- Body of a hand chain hoist: carries the load wheel, hangs from the top hook, encloses the brake.
- Datum (mm): wheel axis Y, chain plane y=0, Z up.
- Bushes: 24 × 18 long from y=-32; 51 × 10 from y=15.7. Seal 62 × 8, in front of y=34. The 42 mm wheel enters from behind.
- Brake: 76 across, y=35 to 60.
- Pawl shaft: 12, at (31, 46.5), projecting forward of y=16; 35 mm pawl arm.
- Top hook: 16 shank at x=-13, shoulder at z=78; below it a 30 × 3 washer, a 13 high nut and a 3 mm pin at z=55.5.
- Cover joint: y=60; M5 at (-47.5, 11.5), (29, 63), (0, -46), (45.5, 0); 4 mm dowels at (21.5, -39.5), (13.5, 55).
- Chain guide: seat z=-24; M6 at x=0, z=-30.5 and -44.
- Chain 20.3 wide, down both sides.
- 6.67 kN; pawl 3.4 kN; 1.5 times without yield.
- Rain; 3,000 yearly.

The housing has to carry load and keep water out, so I make it one A356 casting. At 3,000 a year a gravity die pays. It parts at y=26, and two sand cores form what the die cannot: the chain's cross-shaped way and the room for the hook's nut.

The roof between nut and hook is 9.5 mm thick. Shear round the washer is 6,670 / (π × 30 × 9.5) = 7.5 MPa.

The nut's room has its floor at z=37.5, but it opens to the back only above z=48.5, so without a drain the rain that runs down the shank would stand 11 mm deep. A 5 mm hole at x=-13, y=0, drilled down through the shank's hole, lets it out through 9.4 mm of floor into the chain's way, which is open below.

The brake chamber is 81 mm across at the rim with 1.5° of draft, which leaves about 2 mm round the widest brake part. Its wall is about 4.6 mm at the rim. The joint face carries 1.5 mm of stock, and both bush seats are bored in one setting so that they line up. Each seat has a 30° lead-in for pressing.

The chain guide bears on a milled seat, so its screws do not carry the chain's stop. The weak spot is the skin between that seat and the large bush's seat: only 0.9 mm.

The part in FreeCAD (millimetres):

```python
"""Housing."""

import FreeCAD as App
import Part
from FreeCAD import Vector
from math import atan2, cos, degrees, pi, radians, sin, sqrt, tan

HOOK_X = -13
BOSS_Y, PAD_Y, TOWER_Y, HOOD_Y, ROOM_Y, PARTING_Y, FLOOR_Y, RIM_Y = -32, -30, -24, -18, 14, 26, 34, 60
BUSH_Y = 15.7
DRAFT, STOCK = 1.5, 1.5  # degrees of draft on the casting; metal left for machining
DRUM_R = 46
CHAMBER_R = 40.5
HOOD_R = 39.5
PAD_R = 28
BOSS_D = 34
LOBE, LOBE_R, LOBE_TOP = (-12, 20), 67.5, 65
TOWER_W, TOWER_TOP, HOOK_SEAT, SEAT_D = 51, 80, 78, 25
EARS = [((-47.5, 11.5), 8.5), ((29, 63), 8.5), ((0, -46), 9), ((21.5, -39.5), 7)]
COVER_SCREWS = [at for at, _ in EARS[:3]] + [(45.5, 0)]  # M5
DOWELS, DOWEL_D = [EARS[3][0], (13.5, 55)], 4
COVER_TAP = (5, 4.2, 12, 14)
DOWEL_HOLE = (DOWEL_D - 0.03, 3.8, 8, 8.6)
PANEL, PANEL_Z, PANEL_HOLE = (30.5, 17), 55.5, 4
NUT_ROOM, NUT_ROOM_W, NUT_ROOM_Y, CEILING = [(20, 58), (31, 36)], 34, -16, 68.5  # heights and lengths of its core; open to the back
FLAT_ROOM_R, UPRIGHT_ROOM_R, UPRIGHT_ROOM_Y = 24.5, 31, 5  # the chain's cross-shaped way
FLARE, THROAT = 9, -4  # it opens on the load side, and narrows on the slack side toward the chain guide, here called the shedder
SHEDDER_SCREWS, SHEDDER_HOLE = [(0, -30.5), (0, -44)], 6.6
SMALL_BUSH = (18, 24, 18)
LARGE_BUSH = (45, 51, 10)
HOUSING_SEAL = (45, 62, 8)
SEAL_DEPTH = 8.3
LEAD_IN, FLOOR_D, WHEEL_WAY = (1, 30), 70, 46  # depth and angle at each bore that takes a seal or bush; the faced floor; the sheave's way in
PAWL, PAWL_SHAFT_D, PAWL_BOSS_D, PAWL_BOSS_Y, PAWL_FLOOR = (31, 46.5), 12, 21, 16, 42
PAWL_PAD_D = 18
PAWL_FACE_D = 19.5
SHANK_HOLE = 16.5
DRAIN_D = 5  # from the nut's room into the chain's way
SHEDDER_Z = (-24, -34)
SHEDDER_Y = -20
SHEDDER_SEAT = [(-15, SHEDDER_Y), (17, SHEDDER_Y), (33.3, -11), (33.3, 14.8), (-15, 14.8)]


def spot(at, y=0):
    """A point of the front view, at depth y."""
    return Vector(at[0], y, at[1])


def right(way):
    """The direction to the right of way in the front view."""
    return Vector(0, 1, 0).cross(way)


def bore(d, y0, y1, *places):
    """Round bars along Y, to cut holes with."""
    return Part.makeCompound([
        Part.makeCylinder(d / 2, abs(y1 - y0), spot(at, y0), Vector(0, y1 - y0, 0))
        for at in places or [(0, 0)]
    ])


def blind(sizes, y, way, *places):
    first, second = [bore(d, y, y + way * depth, *places) for d, depth in (sizes[0::2], sizes[1::2])]
    return first.fuse(second)


def cone(r0, r1, y0, y1, at=(0, 0)):
    return Part.makeCone(r0, r1, abs(y1 - y0), spot(at, y0), Vector(0, y1 - y0, 0))


def lead_in(d, y, way, at=(0, 0)):
    depth, angle = LEAD_IN
    return cone(d / 2 + depth * tan(radians(angle)), d / 2, y, y + way * depth, at)


def disc(d, y0, y1, at=(0, 0), angle=DRAFT):
    """A round boss or pocket that narrows from y0 to y1."""
    return cone(d / 2, d / 2 - abs(y1 - y0) * tan(radians(angle)), y0, y1, at)


def eased(solid, radius, *depths):
    """The solid with the edges of its flat ends at these depths rounded."""
    edges = [e for y in depths for e in solid.Edges if all(abs(v.Y - y) < 1e-5 for v in e.Vertexes)]
    return solid.makeFillet(radius, edges)


def round_along(solid, radius, way):
    """The solid with its straight edges along way rounded."""
    edges = [e for e in solid.Edges if e.tangentAt(e.FirstParameter).cross(way).Length < 1e-6]
    return solid.makeFillet(radius, edges)


# An outline is a list of rounds, each a centre and a radius, counterclockwise in the front view.
# Straight lines join them; a negative radius is a hollow round.


def rounded(points, radius):
    """The outline of a polygon with rounded corners."""
    outline = []
    for before, at, after in zip(points[-1:] + points[:-1], points, points[1:] + points[:1]):
        a = (spot(at) - spot(before)).normalize()
        b = (spot(after) - spot(at)).normalize()
        outline.append((spot(at) + (b - a) * (radius / a.cross(b).Length), radius))
    return outline


def rectangle(x, z, width, height):
    return [(x + i * width / 2, z + k * height / 2) for i, k in ((-1, -1), (1, -1), (1, 1), (-1, 1))]


def arch(r, drop=60):
    return [(spot((0, 0)), r), (spot((0, -drop)), r)]


def line_normal(first, second):
    """The outward normal where the outline passes from one round to the next."""
    (a, ra), (b, rb) = first, second
    lean = (ra - rb) / (b - a).Length
    along = (b - a).normalize()
    if abs(lean) > 1 - 1e-9:  # the rounds touch
        return along * lean
    return along * lean + right(along) * sqrt(1 - lean**2)


def drafted(outline, y0, y1, angle=DRAFT):
    """A boss or pocket that narrows from y0 to y1."""
    inset = abs(y1 - y0) * tan(radians(angle))

    def slant(part, normal):
        at, r = part
        return at + normal * r + Vector(0, y0, 0), at + normal * (r - inset) + Vector(0, y1, 0)

    followers = outline[1:] + outline[:1]
    normals = [line_normal(a, b) for a, b in zip(outline, followers)]
    faces = []
    for part, follower, before, after in zip(outline, followers, normals[-1:] + normals[:-1], normals):
        start, end = (before, after) if part[1] > 0 else (after, before)
        turn = atan2(start.x * end.z - start.z * end.x, start.dot(end)) % (2 * pi)
        faces.append(Part.makeLine(*slant(part, start)).revolve(part[0], Vector(0, -1, 0), degrees(turn)))
        a, b = slant(part, after)
        d, c = slant(follower, after)
        if (d - a).Length > 1e-6:
            faces.append(Part.Face(Part.makePolygon([a, b, c, d, a])))

    ends = []
    for y in (y0, y1):
        rim = [e.copy() for f in faces for e in f.Edges if all(abs(v.Y - y) < 1e-6 for v in e.Vertexes)]
        ends.append(Part.Face(Part.Wire(Part.sortEdges(rim)[0])))
    skin = Part.makeCompound(faces + ends)
    skin.sewShape()
    return Part.Solid(skin.Shells[0])


def nook(first, second, r=4):
    """The hollow round between two rounds that cross."""
    (a, ra), (b, rb) = first, second
    length = (b - a).Length
    along = (b - a).normalize()
    reach = ((ra + r) ** 2 - (rb + r) ** 2 + length**2) / (2 * length)
    return a + along * reach + right(along) * sqrt((ra + r) ** 2 - reach**2), -r


def line_nook(start, end, part, way, r=4):
    """The hollow round between a line and a round: way is 1 where the line leaves it, -1 where it arrives."""
    at, radius = part
    along = (spot(end) - spot(start)).normalize()
    origin = spot(start) + right(along) * r
    foot = origin + along * (at - origin).dot(along)
    return foot + along * (way * sqrt((radius + r) ** 2 - (at - foot).Length ** 2)), -r


def drum_outline():
    """The drum with its ears and the root of the lobe."""
    root = [(4, -30), (30, -30), EARS[1][0], (24, LOBE_TOP), (6, LOBE_TOP)]
    body = (spot((0, 0)), DRUM_R)
    ears = [(spot(at), r) for at, r in EARS]
    outline = [
        body,
        line_nook(root[1], root[2], body, 1),
        line_nook(root[1], root[2], ears[1], -1),
        ears[1],
        line_nook(root[3], root[4], ears[1], 1),
        rounded(root, 4)[4],
        line_nook(root[4], root[0], body, -1),
    ]
    for ear in (ears[0], ears[2], ears[3]):
        outline += [body, nook(body, ear), ear, nook(ear, body)]
    return outline


def drum(y1):
    """The drum, its ears and its lobe, drafted from the parting to y1."""
    corners = [spot(at, PARTING_Y) for at in (LOBE, (70, -70), (70, 106), LOBE)]
    sector = Part.Face(Part.makePolygon(corners)).extrude(Vector(0, y1 - PARTING_Y, 0))
    lobe = disc(2 * LOBE_R, PARTING_Y, y1, LOBE).common(sector)
    return drafted(drum_outline(), PARTING_Y, y1).fuse(lobe).removeSplitter()


def pawl_room():
    points = [(10, 30), (22, 59), (39.5, 57), (49.5, 26), (48.5, 8), (30, 8)]
    return rounded(points[::-1], 7)


def chain_way(r, y, length=70):
    """A round end that opens downward, its left wall flared and its right wall leaning in."""
    left, right_wall = (
        [
            spot((side * r * cos(a), r * sin(a)), -y),
            spot((side * (r / cos(a) + length * tan(a)), -length), -y),
        ]
        for side, a in zip((-1, 1), map(radians, (FLARE, THROAT)))
    )
    walls = Part.makePolygon([left[0], left[1], right_wall[1], right_wall[0]])
    top = Part.Arc(right_wall[0], spot((0, r), -y), left[0]).toShape()
    way = Part.Face(Part.Wire(walls.Edges + [top])).extrude(Vector(0, 2 * y, 0))
    return eased(way, 1.6, -y, y)


def housing_cores():
    """The chain's way and the room for the top hook's nut."""
    way = chain_way(FLAT_ROOM_R, ROOM_Y).fuse(chain_way(UPRIGHT_ROOM_R, UPRIGHT_ROOM_Y))
    low, high = [
        round_along(
            Part.makeBox(
                NUT_ROOM_W, length, height, Vector(HOOK_X - NUT_ROOM_W / 2, NUT_ROOM_Y, CEILING - height)
            ),
            1.5,
            Vector(0, 1, 0),
        )
        for height, length in NUT_ROOM
    ]
    return way, low.fuse(high).removeSplitter()


def housing_casting():
    tower = rounded(rectangle(HOOK_X, 0, TOWER_W, 2 * TOWER_TOP), 9)
    # its left side ends within the tower, its foot below the drum
    hood = [
        (spot((HOOD_R - 9, -60)), 9),
        (spot((0, 0)), HOOD_R),
        (spot((-10, HOOD_R - 9)), 9),
        (spot((-10, -60)), 9),
    ]
    upper = Part.makeBox(84, PARTING_Y - PAD_Y + 1, 100, Vector(-42, PAD_Y - 1, -10))
    skirt = drum(PAD_Y - 1).fuse(upper)
    panel = rounded(rectangle(HOOK_X, PANEL_Z, *PANEL), 3)

    casting = (
        eased(drafted(tower, PARTING_Y, TOWER_Y), 5, TOWER_Y)
        .fuse(eased(drafted(hood, PARTING_Y, HOOD_Y), 3, HOOD_Y))
        .fuse(eased(drafted(arch(PAD_R), HOOD_Y + 1, PAD_Y), 2, PAD_Y))
        .common(skirt)
        .fuse(drum(RIM_Y + STOCK))
        .fuse(disc(BOSS_D, PAD_Y, BOSS_Y - STOCK))
        .fuse(disc(PAWL_BOSS_D, PARTING_Y, PAWL_BOSS_Y - STOCK, PAWL))
        .removeSplitter()
        .cut(eased(disc(2 * CHAMBER_R, RIM_Y + STOCK, FLOOR_Y + STOCK), 2, FLOOR_Y + STOCK))
        .cut(eased(drafted(pawl_room(), RIM_Y + STOCK, PAWL_FLOOR - 0.5), 1.5, PAWL_FLOOR - 0.5))
        .fuse(disc(PAWL_PAD_D, PAWL_FLOOR - 1, PAWL_FLOOR + STOCK, PAWL, 10))
        .cut(disc(WHEEL_WAY - STOCK, FLOOR_Y + STOCK, ROOM_Y - 1))
        .cut(disc(SMALL_BUSH[1] - 2 * STOCK, BOSS_Y - STOCK, 1 - ROOM_Y))
        .cut(drafted(panel, TOWER_Y, TOWER_Y + 2.5, 45))  # the sunk panel
    )
    for core in housing_cores():
        casting = casting.cut(core)
    casting = casting.removeSplitter()

    corners = [
        (-PAD_R, TOWER_Y, -20),
        (PAD_R, HOOD_Y, -20),
        (PAWL[0] + PAWL_BOSS_D / 2, PARTING_Y, PAWL[1]),
        (HOOK_X + TOWER_W / 2, 0, HOOD_R),
    ]
    edges = casting.Edges
    nearest = [min(edges, key=lambda e: e.distToShape(Part.Vertex(*at))[0]) for at in corners]
    return casting.makeFillet(1.6, nearest)


housing = (
    housing_casting()
    .cut(bore(160, RIM_Y, RIM_Y + 5))
    .cut(bore(BOSS_D + 2, BOSS_Y, BOSS_Y - 5))
    .cut(bore(PAWL_BOSS_D + 2, PAWL_BOSS_Y, PAWL_BOSS_Y - 5, PAWL))
    .cut(bore(SMALL_BUSH[1], BOSS_Y, 0))
)
for d, y in ((WHEEL_WAY, ROOM_Y - 1), (LARGE_BUSH[1], BUSH_Y), (HOUSING_SEAL[1], FLOOR_Y - SEAL_DEPTH), (FLOOR_D, FLOOR_Y)):
    housing = housing.cut(bore(d, y, RIM_Y))

seat_corners = [Vector(x, y, SHEDDER_Z[0]) for x, y in SHEDDER_SEAT + SHEDDER_SEAT[:1]]
shedder_seat = round_along(
    Part.Face(Part.makePolygon(seat_corners)).extrude(Vector(0, 0, -40)), 5.8, Vector(0, 0, 1)
)

housing = (
    housing
    .cut(bore(PAWL_FACE_D, PAWL_FLOOR, RIM_Y, PAWL))
    .cut(bore(PAWL_SHAFT_D, PAWL_BOSS_Y, PAWL_FLOOR, PAWL))
    .cut(lead_in(SMALL_BUSH[1], BOSS_Y, 1))
    .cut(lead_in(LARGE_BUSH[1], FLOOR_Y - SEAL_DEPTH, -1))
    .cut(lead_in(HOUSING_SEAL[1], FLOOR_Y, -1))
    .cut(lead_in(PAWL_SHAFT_D, PAWL_FLOOR, -1, PAWL))
    .cut(shedder_seat)
    .cut(bore(SHEDDER_HOLE, PAD_Y, 0, *SHEDDER_SCREWS))
    .cut(bore(PANEL_HOLE, TOWER_Y, 0, (HOOK_X, PANEL_Z)))
    .cut(blind(DOWEL_HOLE, RIM_Y, -1, *DOWELS))
    .cut(blind(COVER_TAP, RIM_Y, -1, *COVER_SCREWS))
    .cut(Part.makeCylinder(SEAT_D / 2, 5, Vector(HOOK_X, 0, HOOK_SEAT)))
    .cut(Part.makeCylinder(SHANK_HOLE / 2, HOOK_SEAT - CEILING, Vector(HOOK_X, 0, CEILING)))
    .cut(Part.makeCylinder(DRAIN_D / 2, HOOK_SEAT, Vector(HOOK_X, 0, 0)))  # the drain, drilled through the shank's hole
)

result = housing.removeSplitter()
Part.show(result)
```
